Between a robot's tool face and its gripper plate, this piece holds the plate 20 mm lower, so that the hoses on the gripper turn clear beneath the wrist. The tool face has a 50 mm pilot bore 6 mm deep, six M8 threads on an 80 mm circle, and a pressed-in 8 mm dowel on the same circle, midway between two threads; the 12 mm thick plate below repeats the bore, the screw pattern and the dowel hole, and the M8 screws come up through it. Nuts on the plate begin 82 mm from the axis, or 70 mm when they are slid to the inner ends of the plate's slots. The joint carries a 2 kg gripper with a 10 kg load, and up to 140 N m of turning torque. 300 a year are wanted.

Centring has to pass through the piece from one bore to the other, so it is a turned disc of 6061-T6 with a 49.96 mm spigot on each face. The upper one is 5 mm long and stays 1 mm off the pilot's floor; the lower one enters the plate by 4 mm.

The disc is 20 mm thick between its faces and 114 mm across, which supports the plate well outside the screw circle and leaves 25 mm to the nuts, or 13 mm when they are slid right in. A 36 mm hole goes through the middle. It weighs about 0.5 kg.

Six 9 mm holes pass the M8 screws, whose clamping carries the torque: 140 / 0.04 = 3.5 kN of friction in all. The dowel clocks the plate, not this piece, so it goes through an 8.5 mm hole. A close hole there would compete with the spigots.

The part in build123d (millimetres):

```python
"""Gripper spacer, the way up that it is mounted: its axis is z, the tool face lies at z = -128 and the top of the gripper plate at z = -148."""

import math
from build123d import *

LEAD_IN = 0.5
SEAT_PLAY = 0.04
CLEAR = {3: 3.4, 4: 4.5, 5: 5.5, 6: 6.6, 8: 9, 10: 11, 14: 15.5}


def polar(radius, angle, about=(0, 0)):
    return about[0] + radius * math.cos(math.radians(angle)), about[1] + radius * math.sin(math.radians(angle))


def circle_of(count, diameter, first=0, about=(0, 0)):
    return [polar(diameter / 2, first + 360 * k / count, about) for k in range(count)]


DOWEL_CLEAR = 0.5  # the dowel passes freely, since the spigots centre the piece
FLANGE = (-128, -86)
TOOL_PILOT_D = 50
TOOL_PILOT = 6
TOOL_CIRCLE = 80
TOOL_SCREW = 8
TOOL_PIN = 8
TOOL_SCREWS, TOOL_DOWEL = circle_of(6, TOOL_CIRCLE), polar(TOOL_CIRCLE / 2, 270)
GRIPPER_SPACER_D, GRIPPER_SPACER_BORE = 114, 36
PLATE = (-160, -148)


def outline(*steps):
    """A closed sketch. A step is a corner (x, y), a rounded corner (x, y, radius), or [x, y], a point on an arc between its neighbours."""
    if sum(a[0] * b[1] - a[1] * b[0] for a, b in zip(steps, steps[1:] + steps[:1])) < 0:
        steps = steps[:1] + steps[:0:-1]
    with BuildSketch() as sketch:
        with BuildLine():
            for k, step in enumerate(steps):
                after, beyond = steps[(k + 1) % len(steps)], steps[(k + 2) % len(steps)]
                if isinstance(after, list):
                    ThreePointArc(step[:2], tuple(after), beyond[:2])
                elif isinstance(step, tuple):
                    Line(step[:2], after[:2])
        make_face()
        for x, y, radius in (step for step in steps if len(step) == 3):
            fillet(sketch.vertices().sort_by_distance((x, y, 0))[0], radius)
    return sketch.sketch


def discs(diameter, *spots):
    with BuildSketch() as sketch:
        with Locations(*(spots or [(0, 0)])):
            Circle(diameter / 2)
    return sketch.sketch


def prism(sketch, start, end, plane=Plane.XY, mode=Mode.ADD):
    """Extrudes the sketch between two heights over the plane."""
    return extrude(plane.offset(start) * sketch, amount=end - start, dir=plane.z_dir, mode=mode)


def cut(sketch, start, end, plane=Plane.XY):
    prism(sketch, start, end, plane, Mode.SUBTRACT)


def broken(profile):
    """The points of a turned profile; a third number in a point is the chamfer of that corner."""
    points = []
    for k, (r, z, *size) in enumerate(profile):
        for other in (profile[k - 1], profile[(k + 1) % len(profile)]) if size else ():
            share = size[0] / math.dist((r, z), other[:2])
            points.append((r + (other[0] - r) * share, z + (other[1] - z) * share))
        points += [] if size else [(r, z)]
    return points


def turned(profile, at=(0, 0), plane=Plane.XY, mode=Mode.ADD):
    """Revolves a profile of (radius, height) about the plane's normal through a spot."""
    origin = plane.from_local_coords(at)
    revolve(Plane(origin, x_dir=plane.x_dir, z_dir=-plane.y_dir) * outline(*broken(profile)), Axis(origin, plane.z_dir), mode=mode)


TOOL_SPIGOT_R = (TOOL_PILOT_D - SEAT_PLAY) / 2
GRIPPER_SPACER = [(GRIPPER_SPACER_BORE / 2, PLATE[1] - 4), (TOOL_SPIGOT_R, PLATE[1] - 4, LEAD_IN), (TOOL_SPIGOT_R, PLATE[1]), (GRIPPER_SPACER_D / 2, PLATE[1], LEAD_IN), (GRIPPER_SPACER_D / 2, FLANGE[0], LEAD_IN),
                  (TOOL_SPIGOT_R, FLANGE[0]), (TOOL_SPIGOT_R, FLANGE[0] + TOOL_PILOT - 1, LEAD_IN), (GRIPPER_SPACER_BORE / 2, FLANGE[0] + TOOL_PILOT - 1)]

with BuildPart() as spacer:
    turned(GRIPPER_SPACER)
    cut(discs(CLEAR[TOOL_SCREW], *TOOL_SCREWS), PLATE[1], FLANGE[0])
    cut(discs(TOOL_PIN + DOWEL_CLEAR, TOOL_DOWEL), PLATE[1], FLANGE[0])

result = spacer.part
```
